A robot's battery is changed through the top of its hull. This panel covers that bay, keeps hose water out and carries the lamps and front camera.

Distances run rearward from the nose's outer face, and sideways from the centreline:
- The hull is 450 mm wide. The bay's opening runs from 37 to 373 mm and is 380 wide.
- The panel rests on a gasket, 2 mm above the hull's rim.
- M8 threads in the rim: 22, ±85; 236, ±205; 387, ±85 and ±205. A cable clip's M8 screw: 340, 205 left.
- M10 lifting threads: 85, ±205.
- Lamp studs M8: 22, ±172. Camera bolts M6: 22, ±12. Holes in the rim, 18 mm under the studs and 14 mm under the bolts, make room for their nuts.
- M12 cable glands: 85, ±172.
- The next panel begins at 402 mm.
- Lamps weigh 0.4 kg each, the camera 0.6 kg.
- 100 a year.

The panel must stay flat on a gasket and be light enough for one person. Laser-cut S235, 3 mm thick and powder coated, weighs about 4.7 kg.

It is 470 mm wide, 10 mm more than the hull on each side. Both side edges fold down to lips 18 mm high. They stiffen the sheet and hang 13 mm below the rim's top, so water drips off outside the gasket. The panel starts 5 mm ahead of the nose and ends at 401 mm, which leaves a 1 mm seam to its neighbour, over solid rim.

All 17 holes are cut with the outline: eleven of 9 mm for M8, two of 11 mm for the lifting threads, two of 6.6 mm for the camera and two of 12.3 mm for the glands. The lifting eyes screw into the rim through their holes, so the sheet carries none of the robot's weight.

Fifteen of the holes, all but the glands', lead past a screw or stud into the hull, and metal on metal would let hose water through them. So the eight M8 and two M10 screws that hold the panel down, the two camera bolts and the cable clip's screw have bonded sealing washers under their heads, and the lamps, camera bracket and cable clip are bedded on neutral-cure silicone. A washer whose rubber is torn or flattened is replaced when the battery is changed. A lifting eye doesn't seal its hole, so the M10 screw and its washer go back in before the robot meets water.

The model, in OpenSCAD:

```openscad
/*
Front deck.

x runs rearward, with the nose's outer face at x = -585; y = 0 is the centreline, with the left side at -y; the rim's top is at z = 455.
The lists hold the places of the whole deck's holes; deck_holes picks out this panel's.
*/

$fn = 96;
eps = 0.01;

CLEAR = [[3, 3.4], [4, 4.5], [5, 5.5], [6, 6.6], [8, 9], [10, 11], [12, 13.5], [16, 16.5]];
SIDES = [-1, 1];
DECK_HALF_L = 590;
DECK_HALF_W = 235;
DECK_Z = 460;
DECK_T = 3;
DECK_LIP = 18;
DECK_SEAM_X = -183;  // this panel lifts off the battery while the next one stays on
SEAM_GAP = 1;
FRONT_ROW_X = -563;
SEAM_ROW_X = -198;
SIDE_ROW_Y = 205;
DECK_SCREWS = [
    for (s = SIDES, x = [-349, SEAM_ROW_X, -140, 75, 290]) [x, s * SIDE_ROW_Y],
    for (x = [FRONT_ROW_X, SEAM_ROW_X], s = SIDES) [x, s * 85]
];
LIFT_POINTS = [for (x = [-500, 505], s = SIDES) [x, s * SIDE_ROW_Y]];
LIFT_THREAD = 10;
BOARD_AT = [157, -108];
COVER_SCREWS = [for (a = SIDES, b = SIDES) [a * 90, b * 40]];
COVERS = [for (s = SIDES) [BOARD_AT[0], s * abs(BOARD_AT[1])]];
LAMP_Y = 172;
CAMERA_SCREW_Y = 12;
ANTENNAS = [[497, -122], [497, 122]];
STOP_BUTTON_AT = [440, 112];
ISOLATOR_AT = [296, 112];
BUTTON_HOLE = 22.3;  // IEC 60947-5-1
VENT_AT = [440, 0];
VENT_THREAD = 40;
SMALL_GLANDS = [[-500, -LAMP_Y], [-500, LAMP_Y], [278, -135], [278, -100]];
LARGE_GLAND = [305, -168];
CLEAT_AT = [-245, -SIDE_ROW_Y];
FOOT_SCREW_Y = 115;
FOOT_SCREWS = [for (x = [-135, -58, 20], s = SIDES) [x, s * FOOT_SCREW_Y]];
SADDLE_BAR_X = 376;
REAR_BAR_X = 540;

// An upright outline with its two top corners rounded.
module outline(half_w, bottom, top, radius) {
    hull() {
        for (s = SIDES)
            translate([s * (half_w - radius), top - radius])
                circle(radius);
        translate([-half_w, bottom])
            square([2 * half_w, top - radius - bottom]);
    }
}

// The edge of the folded sheet.
module strip(thickness, radius) {
    difference() {
        outline(DECK_HALF_W, DECK_Z - DECK_LIP, DECK_Z, radius + thickness);
        outline(DECK_HALF_W - thickness, DECK_Z - DECK_LIP - eps, DECK_Z - thickness, radius);
    }
}

// Holes that go down from the plane at z.
module bores(z, points, d, depth) {
    for (p = points)
        translate([p[0], p[1], z - depth - eps])
            cylinder(d = d, h = depth + 2 * eps);
}

RIM_M8 = concat(DECK_SCREWS, FOOT_SCREWS, [CLEAT_AT], [for (s = SIDES) [REAR_BAR_X, s * FOOT_SCREW_Y]]);
LAMP_STUDS = [for (s = SIDES) [FRONT_ROW_X, s * LAMP_Y]];
CAMERA_SCREWS = [for (s = SIDES) [FRONT_ROW_X, s * CAMERA_SCREW_Y]];
COVER_NUTS = [for (at = COVERS, p = COVER_SCREWS) at + p];
SADDLE_NUTS = [for (s = SIDES) [SADDLE_BAR_X, s * FOOT_SCREW_Y]];
FRONT_DECK = [-DECK_HALF_L, DECK_SEAM_X - SEAM_GAP];
DECK_HOLES = [
    [concat(RIM_M8, SADDLE_NUTS, COVER_NUTS, LAMP_STUDS), lookup(8, CLEAR)],
    [LIFT_POINTS, lookup(LIFT_THREAD, CLEAR)],
    [CAMERA_SCREWS, lookup(6, CLEAR)],
    [[STOP_BUTTON_AT, ISOLATOR_AT], BUTTON_HOLE],
    [SMALL_GLANDS, 12.3],
    [[LARGE_GLAND], 20.3],
    [ANTENNAS, 16.3],
    [[VENT_AT], VENT_THREAD + 0.4]
];

function deck_holes(xs) = [
    for (lot = DECK_HOLES)
        [[for (p = lot[0]) if (xs[0] < p[0] && p[0] < xs[1]) p], lot[1]]
];

module panel(xs) {
    difference() {
        translate([xs[0], 0, 0])
            rotate([90, 0, 90])
                linear_extrude(height = xs[1] - xs[0])
                    strip(DECK_T, DECK_T);
        // bonded washers seal the screws; lamps, camera bracket and cable clip are bedded on silicone
        for (lot = deck_holes(xs))
            bores(DECK_Z, lot[0], lot[1], DECK_T);
    }
}

panel(FRONT_DECK);
```
